A toy rover steers by driving its two crawler tracks at different speeds. This is the track.
- It runs round two axles 32 mm apart. Each carries two toothed wheels of 12.9 mm tip radius, with faces 3.8 mm wide and 7.8 mm between their middles. Neither axle can be adjusted.
- It must pass 6 mN m from the driven axle to the floor. If a child holds it, the motor can give 45 mN m, and slipping is then welcome.
- It presses on the floor with 0.4 N and slides sideways in turns without coming off.
- A side rail stands 8.1 mm from its middle plane.
- The belly hangs 12.2 mm below the axles and needs 3 mm of air.
- A child fits it by hand. Two per rover, 40,000 a year.

With fixed axles, the band itself must supply the tension. I mould it in soft elastomer, 141.6 mm round the inside, for a path of 2 x 32 + 2 pi x 12.9 = 145.1 mm. The 2.5% of stretch gives about 0.8 N in each run. At a friction of 0.4 that drives some 12 mN m: double the need, and it slips long before stall.

The band is 1.5 mm thick and 13.6 mm wide, which leaves 1.3 mm to the rail. Twenty blocks, 1.8 mm high, form the tread and bring the outside to 15.9 mm radius as moulded, so the belly clears the floor by at least 3.7 mm. Their ends are bevelled over 3 mm.

Twenty tapered lugs, 2.1 mm high and 3.4 mm square at the root, run in the 4.0 mm gap between the wheels and hold the track in turns.

It is injection moulded in one closed loop, without a joint to tear. The mould parts in the middle plane, through the lugs.

The model, in CadQuery:

```python
"""Track, lying on its side: x forward, y up, z along the axles; the origin is midway between them, in the middle plane."""

import math
import cadquery as cq

PLAY = 0.1  # added to a block's length at its foot, which lies inside the band
LEAD_IN = 0.3
TRACK_W = 13.6
TRACK_R, TRACK_STRAIGHT = 12.6, 31.2  # inside, as moulded: 2.5% of stretch over the tooth tips gives 0.8 N of tension at 50 Shore A
TRACK_BAND, TRACK_BLOCK_H = 1.5, 1.8
TRACK_BLOCKS, TRACK_BLOCK_L, TRACK_BEVEL = 20, 4.6, 3.0
TRACK_FIRST_BLOCK = 2.1  # along the top run, from its front end
LUG, LUG_H, LUG_TAPER = 3.5, 2.1, 14


def track_stations():
    """Where the blocks stand on the outside of the band, with x along it and y outward."""
    r = TRACK_R + TRACK_BAND
    half = TRACK_STRAIGHT + math.pi * r
    places = []
    for k in range(TRACK_BLOCKS):
        turn, s = divmod(TRACK_FIRST_BLOCK + 2 * half * k / TRACK_BLOCKS, half)
        bend = math.degrees(max(s - TRACK_STRAIGHT, 0) / r)
        places.append(
            cq.Location((0, 0, 0), (0, 0, 1), 180 * turn)
            * cq.Location((TRACK_STRAIGHT / 2 - min(s, TRACK_STRAIGHT), 0, 0), (0, 0, 1), bend)
            * cq.Location((0, r, 0))
        )
    return places


outer = TRACK_R + TRACK_BAND
stations = cq.Workplane("XY").pushPoints(track_stations())

# half of the tread's envelope: the top run and the bend behind it
side = TRACK_W / 2 - LEAD_IN
profile = cq.Workplane("YZ", origin=(-TRACK_STRAIGHT / 2, 0, 0)).polyline([
    (0, -side),
    (outer, -side),
    (outer + TRACK_BLOCK_H, TRACK_BEVEL - side),
    (outer + TRACK_BLOCK_H, side - TRACK_BEVEL),
    (outer, side),
    (0, side),
]).close().wire().val()
run = cq.Workplane("YZ", origin=(-TRACK_STRAIGHT / 2, 0, 0)).add(profile).toPending().extrude(TRACK_STRAIGHT)
bend = (
    cq.Workplane("YZ", origin=(-TRACK_STRAIGHT / 2, 0, 0))
    .add(profile).toPending()
    .revolve(180, (0, 0, 0), (0, 1, 0))
)
half_tread = run.union(bend)

foot = (TRACK_BLOCK_L + PLAY) / 2
top = foot - 2 * TRACK_BLOCK_H / math.tan(math.radians(86))
block = (
    cq.Workplane("XY")
    .polyline([
        (-foot, -TRACK_BLOCK_H / 2),
        (foot, -TRACK_BLOCK_H / 2),
        (top, 1.5 * TRACK_BLOCK_H),
        (-top, 1.5 * TRACK_BLOCK_H),
    ])
    .close()
    .extrude(TRACK_W, both=True)
)
tread = (
    half_tread.union(half_tread.rotate((0, 0, 0), (0, 0, 1), 180))
    .intersect(stations.eachpoint(lambda place: block.val().moved(place)))
)

lug = (
    cq.Workplane("XZ", origin=(0, LEAD_IN - TRACK_BAND, 0))
    .rect(LUG, LUG)
    .extrude(LUG_H + LEAD_IN, taper=LUG_TAPER)
)

hollow = (
    cq.Workplane("XY")
    .slot2D(TRACK_STRAIGHT + 2 * TRACK_R, 2 * TRACK_R)
    .extrude(TRACK_W, both=True)
)
part = (
    cq.Workplane("XY")
    .slot2D(TRACK_STRAIGHT + 2 * outer, 2 * outer)
    .extrude(TRACK_W / 2, both=True)
    .cut(hollow)
    .union(tread)
    .union(stations.eachpoint(lambda place: lug.val().moved(place)))
)

result = part
```
